Supports the free end of a 16 mm ball screw that moves a sprayer sideways. Datum: the screw's axis, 43 mm above an aluminium tray, at a face 0.5 mm past the end of the thread; this gap lets the screw slide towards the bearing.
- The screw's 10 mm journal reaches 11 mm past that face and runs in a 6000 bearing (10 × 26 × 8).
- All thrust is taken at the other end. Here the journal must be free to slide in the bearing as steel and aluminium warm up differently.
- Tray: a 4 mm dowel stands 7 mm out, directly below the axis and 6 mm past the face. M5 clearance holes lie 14 mm to each side of it.
- Room: 25 mm to one side of the axis, 33 mm to the other; a platform passes 103 mm above the tray.
- Load: the screw's weight and slight misalignment, under 50 N.
- 10 a year, used outdoors.

With hardly any load, the job is to hold a bearing square and in line. I mill a 6061-T6 block, 44 mm wide, 65 mm high and 12 mm thick; it stays 3 mm inside the tighter side.

The bearing's seat is 8 mm deep from the screw's face and 0.02 mm under size, so the outer ring is pressed in and stays against its shoulder. The inner ring is left free for the journal to slide. Behind it a 22 mm relief, 1 mm deep, keeps the inner ring from rubbing. The last 3 mm have only a 12 mm hole, which passes the journal and covers most of the bearing's back.

The foot takes the dowel in a reamed 4.02 mm hole, 9 mm deep, which sets the block across the tray. Two M5 threads, 15 mm deep, hold it down. They have 3.5 mm of metal on each side in the 12 mm thickness.

The model, in build123d:

```python
"""Cross end block. Its y is up; z runs along the screw, away from the thread, and starts at the datum face."""

from build123d import *

B6000 = (10, 26, 8)
LEAD_IN, PRESS = 0.5, 0.02  # chamfer of bores and shaft ends; interference of the pressed bearing rings (N7)
SLIP, DOWEL, DOWEL_L = 0.02, 4, 12  # play of a bored pilot or a dowel's sliding end; dowels ISO 2338
PLATE, DECK_T, PROFILE = 5, 4, 20
FLOOR_Z = 64
FRAME_POST_L = 114
ROUND_POST_L = 64
FLOOR_TOP = FLOOR_Z + PLATE
MID_Z = FLOOR_TOP + FRAME_POST_L
MID_TOP = MID_Z + PLATE
DECK_Z = MID_TOP + ROUND_POST_L
DECK_TOP = DECK_Z + DECK_T


def both(*points):
    """The points and their mirror images across the centre line."""
    return [(side * x, *rest) for x, *rest in points for side in (1, -1)]


BASE_Z = DECK_TOP + PROFILE
RING_H = 22
RING_Z = BASE_Z + PLATE
RING_TOP = RING_Z + RING_H
SLEW_HUB_H = 24
TRAY_Z = RING_TOP + SLEW_HUB_H
TRAY_TOP = TRAY_Z + PLATE
CROSS_Z = 375
CROSS_BLOCK_W = 44
CROSS_BLOCK_T = 12
CROSS_FOOT_DY = 14
END_BLOCK_DOWELS = [(0, CROSS_BLOCK_T / 2)]
UP = (0, 0, 1)
DOWN = (0, 0, -1)
BACK = (0, 1, 0)
LOW = (Align.CENTER, Align.CENTER, Align.MIN)
HOLE_TABLE = []  # kind, diameter, mouth, way and depth of each hole, in the order drawn


def at(origin, z_dir=UP, x_dir=None):
    return Plane(origin=origin, z_dir=z_dir, x_dir=x_dir).location


def block(x, y, z, mode=Mode.ADD):
    """A box between two values on each axis."""
    with Locations((min(x), min(y), min(z))):
        Box(abs(x[1] - x[0]), abs(y[1] - y[0]), abs(z[1] - z[0]), align=(Align.MIN,) * 3, mode=mode)


def rod(d, length, starts=((0, 0, 0),), way=UP, mode=Mode.ADD):
    with Locations(*[at(p, way) for p in starts]):
        Cylinder(d / 2, length, align=LOW, mode=mode)


def about(size):
    return (-size / 2, size / 2)


def hole(d, mouths, depth, way=DOWN, kind="plain"):
    HOLE_TABLE.extend((kind, d, tuple(p), way, depth) for p in mouths)
    rod(d, depth, mouths, way, Mode.SUBTRACT)


def cone(d, depth, mouths, way):
    with Locations(*[at(p, way) for p in mouths]):
        Cone(d / 2, d / 2 - depth, depth, align=LOW, mode=Mode.SUBTRACT)


def tapped(thread, mouths, depth, way=DOWN):
    hole(thread, mouths, depth, way, "tapped")


def reamed(d, mouths, depth, way=DOWN):
    hole(d, mouths, depth, way, "reamed")
    cone(d + 2 * LEAD_IN, LEAD_IN, mouths, way)


def seat(d, mouths, depth, way=DOWN):
    """A bored seat with its lead-in."""
    hole(d, mouths, depth, way, "seat")
    cone(d + 2 * LEAD_IN, LEAD_IN, mouths, way)


DOWEL_DEPTH = DOWEL_L - PLATE + 2


def far_bearing_seat(thick):
    """Seat of a 6000 from z = 0; its outer ring is pressed against the shoulder, and the wall behind it passes only the journal."""
    seat(B6000[1] - PRESS, [(0, 0, 0)], B6000[2], UP)
    hole(22, [(0, 0, 0)], B6000[2] + 1, UP, "pocket")
    hole(B6000[0] + 2, [(0, 0, 0)], thick, UP)


def cross_feet(thread, thick, dowels):
    tapped(thread, both((CROSS_FOOT_DY, TRAY_TOP - CROSS_Z, thick / 2)), 15, BACK)
    reamed(DOWEL + SLIP, [(x, TRAY_TOP - CROSS_Z, z) for x, z in dowels], DOWEL_DEPTH, BACK)


with BuildPart() as housing:
    block(about(CROSS_BLOCK_W), (TRAY_TOP - CROSS_Z, CROSS_BLOCK_W / 2), (0, CROSS_BLOCK_T))
    far_bearing_seat(CROSS_BLOCK_T)
    cross_feet(5, CROSS_BLOCK_T, END_BLOCK_DOWELS)

result = housing.part
```
